- Keeps spray off a drone's power board, which is varnished and lies between two open hub plates. The drone has to meet IP44.
- Datum: hub centre, z = 0 on the insulating film that the piece is glued to. The upper plate is at z = 33.5.
- Inside: a round board of 110 mm diameter. Outside: other parts start 57.5 mm from the centre.
- Leads cross the wall. Most are laid in from above, before the upper plate goes on; the battery leads are fed through afterwards, with their lugs on. Then the openings are filled with silicone.
- Eight arm harnesses, stacked up to 5 mm wide, at 22.5 degrees from straight ahead and every 45 degrees on, each about 2 mm to one side of that line; undersides at z = 11 or higher.
- Battery leads, two of 8 mm with several thin leads over them, at both sides (90 degrees), within 9 mm of the middle; undersides at z = 8 or higher.
- One lead of up to 4.5 mm, with a thin coax above it, at front and rear; undersides at z = 5 or higher.
- No load but vibration. 20 a year.

Only 2.5 mm lies between the board's edge and the parts outside, and twelve bundles of leads have to cross. The shroud is a ring of 114 mm outside diameter with a 1.8 mm wall. That leaves 0.2 mm round the board and 0.5 mm to the neighbours. It is 33.3 mm high, so the upper plate closes 0.2 mm above it. A print can come out about 0.3 mm too high and would then hold the plate up, so each ring is measured and its top edge sanded to 33.3 mm where needed. The gap stays open, and splashed water can seep in through it: the ring and its silicone don't make IP44 alone, and the board's varnish has to do the rest.

Every opening is a notch open at the top, so that leads with plugs on them can be laid in from above; the battery lugs pass the wide side notches later. The eight arm notches are 9 mm wide with a sill at 9 mm. The two side notches are 18 mm wide from 8 mm up, and those at front and rear 12 mm wide from 4.5 mm up. The sills lie close under the leads, so less is left to fill with silicone.

At 20 a year a printed PA12 ring needs no tool. Nylon insulates and is tough at this wall, and the ring prints standing on its flat lower edge.

The part in FreeCAD (millimetres):

```python
"""Board shroud. Walls the power board in between the plates. The leads are laid in its notches, which are then filled with silicone."""

import FreeCAD as App
import Part
from FreeCAD import Vector

ARM_ANGLES = [45 * k - 22.5 for k in range(8)]
HUB_UP = 16
HUB_DOWN = 18
HUB_GAP = HUB_UP + HUB_DOWN
BLOCK_FLOOR = 8
CHANNEL_W = 18
INSULATOR_T = 0.5
SHROUD_D, SHROUD_WALL, SHROUD_H = 114, 1.8, HUB_GAP - INSULATOR_T - 0.2


def sleeve(outer, bore, length):
    return Part.makeCylinder(outer / 2, length).cut(Part.makeCylinder(bore / 2, length))


shroud = sleeve(SHROUD_D, SHROUD_D - 2 * SHROUD_WALL, SHROUD_H)
notches = []
for angles, width, sill in ((ARM_ANGLES, 9, 9), ((90, 270), CHANNEL_W, BLOCK_FLOOR), ((0, 180), 12, 4.5)):
    notch = Part.makeBox(10, width, SHROUD_H, Vector(SHROUD_D / 2 - 5, -width / 2, sill))
    for angle in angles:
        notches.append(notch.rotated(Vector(0, 0, 0), Vector(0, 0, 1), angle))
shroud = shroud.cut(notches).removeSplitter()

result = shroud
Part.show(result)
```
